In a robot's shoulder this piece joins the gearbox's turning output to one cheek of the arm and passes 433 N m at peak. Measured along the joint axis from the cheek's outer seat, the cheek has a Ø100 bore 16 mm deep, twelve M5 threads on Ø111 (first at 15°) and two 5 mm dowels on Ø111 at 0° and 180°, whose pitch may be 0.05 mm out; the output face lies 17 mm in, with a Ø26 pilot bore and eight M10 threads on Ø55 (first at 22.5°). Oil behind that face is filled and drawn off on the axis, where an M5 cap screw with an 8.5 mm head must also be reached, the fit in the cheek must hold air at 2 kPa, a cover leaves 20 mm outside the seat, and 400 are needed a year.

Friction carries the torque: twelve M5 at 6 kN give 12 × 6 × 0.15 × 55.5 = 599 N m against 433. Under each head that is 6,000 N on about 33 mm², or 180 MPa, which C45 bears without settling. The piece is turned from a slug, then milled and blackened.

A Ø99.94 plug centres it in the cheek, with an O-ring groove to hold the air, and a Ø25.94 spigot centres the gearbox. The dowels only clock it, so they get radial slots, 5 mm wide and 6 long, which forgive the pitch error. The Ø121 rim leaves 2 mm outside them.

A Ø88 recess, 13 mm deep, leaves a 10 mm web for the M10 screws and sinks their 10 mm heads below the outer face. The M12 thread on the axis serves the oil, and the M5 screw's head passes through it.

CAD program (FreeCAD, mm):

```python
"""Shoulder hub. Z runs from its outer face in toward the gearbox; the cheek's outer seat is at Z = 6."""

import math
import FreeCAD as App
import Part
from FreeCAD import Vector


class Ring:
    """A bolt circle."""

    def __init__(self, pcd, count, screw, start=0):
        self.pcd, self.count, self.screw, self.start = pcd, count, screw, start

    @property
    def spots(self):
        return [polar(self.pcd / 2, self.start + k * 360 / self.count) for k in range(self.count)]


def polar(radius, angle):
    return radius * math.cos(math.radians(angle)), radius * math.sin(math.radians(angle))


LEAD_IN = 0.5
PLAY = 0.06  # off a spigot's diameter
CLEAR = {5: 5.5, 10: 11}
DOWEL = (5, 12)
DOWEL_TRAVEL = 1  # a dowel's room along its slot
HUB_RING = (3, 1.8, 2.5)
HUB_RING_Z = 14
OUTPUT_Y = 81
HUB_T = 6
HUB_WEB = 10
FILLER = 12
HUB_Y = 98

PLUG = 100  # bore in the left cheek
PILOT = 26
OUTPUT_BOLTS = Ring(55, 8, 10, 22.5)
HUB_BOLTS = Ring(PLUG + 11, 12, 5, 15)
HUB_D = HUB_BOLTS.pcd + 10


def broken(points):
    """A section's corners, with each (r, z, chamfer) replaced by the two ends of its chamfer."""
    out = []
    for before, point, after in zip(points[-1:] + points[:-1], points, points[1:] + points[:1]):
        if len(point) == 2:
            out.append(point)
            continue
        for other in (before, after):
            share = point[2] / math.dist(point[:2], other[:2])
            out.append((point[0] + (other[0] - point[0]) * share, point[1] + (other[1] - point[1]) * share))
    return out


def turned(section):
    """Revolves a half section [(r, z), ...] about Z."""
    points = [Vector(r, 0, z) for r, z in broken(section)]
    face = Part.Face(Part.makePolygon(points + points[:1]))
    return face.revolve(Vector(0, 0, 0), Vector(0, 0, 1), 360)


def tube(bore, outside, start, end):
    return [(bore / 2, start), (outside / 2, start), (outside / 2, end), (bore / 2, end)]


def drill(spots, d, z, depth):
    return [Part.makeCylinder(d / 2, depth, Vector(x, y, z)) for x, y in spots]


def dowel_slot(spot, depth):
    """A slot, H7 across. It points toward the pilot that places its piece, so its own dowel only clocks the piece."""
    r, half = DOWEL[0] / 2, DOWEL_TRAVEL / 2
    a, b = Vector(-half, -r, 0), Vector(half, -r, 0)
    c, d = Vector(half, r, 0), Vector(-half, r, 0)
    wire = Part.Wire([
        Part.LineSegment(a, b).toShape(),
        Part.Arc(b, Vector(half + r, 0, 0), c).toShape(),
        Part.LineSegment(c, d).toShape(),
        Part.Arc(d, Vector(-half - r, 0, 0), a).toShape(),
    ])
    slot = Part.Face(wire).extrude(Vector(0, 0, depth))
    turn = App.Rotation(Vector(0, 0, 1), math.degrees(math.atan2(-spot[1], -spot[0])))
    slot.Placement = App.Placement(Vector(spot[0], spot[1], 0), turn)
    return slot


HUB_FACE = HUB_Y + HUB_T
HUB_LENGTH = HUB_FACE - OUTPUT_Y

rim, plug, pilot = HUB_D / 2, (PLUG - PLAY) / 2, (PILOT - PLAY) / 2
hub = turned([(0, 0), (rim, 0, LEAD_IN), (rim, HUB_T, LEAD_IN), (plug, HUB_T), (plug, HUB_LENGTH, 1),
              (pilot, HUB_LENGTH), (pilot, HUB_LENGTH + 4, LEAD_IN), (0, HUB_LENGTH + 4)])

groove = turned(tube(PLUG - HUB_RING[0], PLUG + 2, HUB_RING_Z - HUB_RING[2] / 2, HUB_RING_Z + HUB_RING[2] / 2))
hub = hub.cut(groove)

web = HUB_LENGTH - HUB_WEB
recess = (PLUG - 12) / 2
hub = hub.cut(turned([(0, 0), (recess + LEAD_IN, 0), (recess, LEAD_IN), (recess, web), (0, web)]))

holes = drill(HUB_BOLTS.spots, CLEAR[HUB_BOLTS.screw], 0, HUB_T)
holes += drill(OUTPUT_BOLTS.spots, CLEAR[OUTPUT_BOLTS.screw], web, HUB_WEB)
holes += drill([(0, 0)], FILLER, web, HUB_WEB + 4)
for hole in holes:
    hub = hub.cut(hole)

# Both are radial: the plug centres the hub, and the screws' friction carries the torque.
for spot in Ring(HUB_BOLTS.pcd, 2, 5).spots:
    hub = hub.cut(dowel_slot(spot, HUB_T + 1))

result = hub.removeSplitter()
Part.show(result)
```
